A steel tube, 32 mm outside and 28 mm inside, stands upright on a 45 mm plywood table and carries a sewing machine's touch panel and thread stand; this part spreads the tube's load onto the wood. The tube stands centred on its upper face, and a cable hole in the table leaves a radius of 50 mm free round the tube's axis. An operator's push of 50 N on the panel, 274 mm above the wood, may come from any direction, and 300 are needed a year.

The push makes 50 x 274 = 13.7 N m at the table, and it can come from any side. A round plate treats all sides alike. I cut it by laser from 4 mm mild steel, so that the tube can be welded to it, and tumble it. It is painted together with the tube, after welding.

It is 84 mm across, which keeps it 8 mm inside the free radius. Three 5.5 mm holes on a 32 mm radius take 4.8 mm wood screws. They stand 16 mm outside the tube's wall, clear of the weld and of a screwdriver's shank.

In the worst direction the plate tips about its edge and one screw does most of the work. Its lever is 74 mm and the others' 26 mm, so it takes 13,700 x 74 / (74² + 2 x 26²) = about 150 N of pull. A screw that goes 21 mm into plywood should hold that. Three screws also seat without rocking.

There is a 24 mm hole in the middle, inside the tube.

The part in CadQuery (millimetres):

```python
"""Post foot. Z points up along the tube's axis, from a level 100 mm above the wood; the plate lies from Z = -100, on the wood, to Z = -96."""

import cadquery as cq

BOARD_TOP = -100
CLEARANCE = {4.8: 5.5}


def make_post_foot():
    return (
        cq.Workplane("XY", origin=(0, 0, BOARD_TOP))
        .circle(84 / 2)
        .circle(12)
        .polarArray(32, 90, 360, 3)
        .circle(CLEARANCE[4.8] / 2)
        .extrude(4)
    )


result = make_post_foot()
```
